- Final gear of a small robot's wheel drive, and the middle member of its overload clutch.
- Datum: wheel shaft axis, with the gear's inner face as zero.
- It turns on a 5.95 mm round arbor with two flats.
- A bronze plate, 10.5 mm across, presses each face with 415 N. The plates stand 3.5 mm apart and turn with the shaft. Greased friction is 0.10; the clutch must slip at 0.35 N m.
- Driving pinion: 13 teeth, module 0.5, 20°, profile shift +0.4, tip radius 3.95 mm, axis 9.5 mm away, spanning −0.5 to 4.0 mm. It slides in endwise, unseen.
- Wheel speed about 87 rpm. The gear slips on the plates only under overload, as in hard landings.
- Yearly need: 2,000.

The gear has two jobs, so its flat faces matter as much as its teeth. It has no key or flat: a plain 6 mm bore lets it turn on the arbor, and only friction on its faces drives the shaft. Two faces at 4.2 mm mean radius give 2 × 0.10 × 415 × 4.2 = 349 N mm, the slip torque asked for.

The 9.5 mm centres and module 0.5 leave 25 teeth. A shift of −0.4 matches the pinion's +0.4. The root circle is then 10.85 mm, just larger than the plates, so they bear on solid metal inside the teeth.

At slip, the tooth force is 0.35 N m / 6.25 mm = 56 N, light work for 42CrMo4 at this size. The blank is turned and its bore reamed, then the teeth are hobbed and the part blackened. Tips are chamfered 0.5 mm at both ends so that the pinion can enter.

CAD program (FreeCAD, mm):

```python
"""Output gear. Rides loose on the shaft; it drives the clutch plates by its faces."""

import math
import FreeCAD as App
import Part
from FreeCAD import Vector

MODULE = 0.5
GEAR_TEETH = 25
SHIFT = 0.4
BACKLASH = 0.05
GEAR_W = 3.5
GEAR_BORE = 6
TOOTH_CHAMFER = 0.5


def polar(r, degrees):
    return Vector(r * math.cos(math.radians(degrees)), r * math.sin(math.radians(degrees)), 0)


def gear_radii(teeth, shift):
    """Root and tip radius."""
    return MODULE * (teeth / 2 + shift - 1.25), MODULE * (teeth / 2 + shift + 1)


def gear_outline(teeth, shift):
    """20 degree involute teeth, the first on +X."""
    angle = math.radians(20)
    base, (root, tip) = MODULE * teeth / 2 * math.cos(angle), gear_radii(teeth, shift)
    involute = lambda r: math.tan(math.acos(base / r)) - math.acos(base / r)
    thick = MODULE * (math.pi / 2 + 2 * shift * math.tan(angle)) - BACKLASH
    half = lambda r: math.degrees(thick / (MODULE * teeth) + math.tan(angle) - angle - involute(max(r, base)))
    flank = [base, (base + tip) / 2, tip]
    edges = []
    for k in range(teeth):
        mid, step = 360 * k / teeth, 360 / teeth
        for s in (-1, 1):
            edges.append(Part.LineSegment(polar(root, mid + s * half(base)), polar(base, mid + s * half(base))).toShape())
            edges.append(Part.Arc(*[polar(r, mid + s * half(r)) for r in flank]).toShape())
        edges.append(Part.Arc(polar(tip, mid - half(tip)), polar(tip, mid), polar(tip, mid + half(tip))).toShape())
        edges.append(Part.Arc(polar(root, mid + half(base)), polar(root, mid + step / 2), polar(root, mid + step - half(base))).toShape())
    return Part.Face(Part.Wire(Part.sortEdges(edges)[0]))


def toothed(teeth, shift, width):
    """The tips are chamfered, so that the teeth find each other when the pinion slides in endwise."""
    outline, foot = gear_outline(teeth, shift), gear_radii(teeth, shift)[1] - TOOTH_CHAMFER
    gear = outline.extrude(Vector(0, 0, width))
    points = [(0, 0), (foot, 0), (foot + width / 2, width / 2), (foot, width), (0, width), (0, 0)]
    profile = Part.Face(Part.makePolygon([Vector(x, 0, z) for x, z in points]))
    envelope = profile.revolve(Vector(0, 0, 0), Vector(0, 0, 1), 360)
    # the seam of the cones goes in a gap, so that it splits no tooth
    envelope = envelope.rotated(Vector(0, 0, 0), Vector(0, 0, 1), 180 / teeth)
    return gear.common(envelope)


teeth = toothed(GEAR_TEETH, -SHIFT, GEAR_W)
gear = teeth.cut(Part.makeCylinder(GEAR_BORE / 2, GEAR_W))

result = gear
Part.show(result)
```
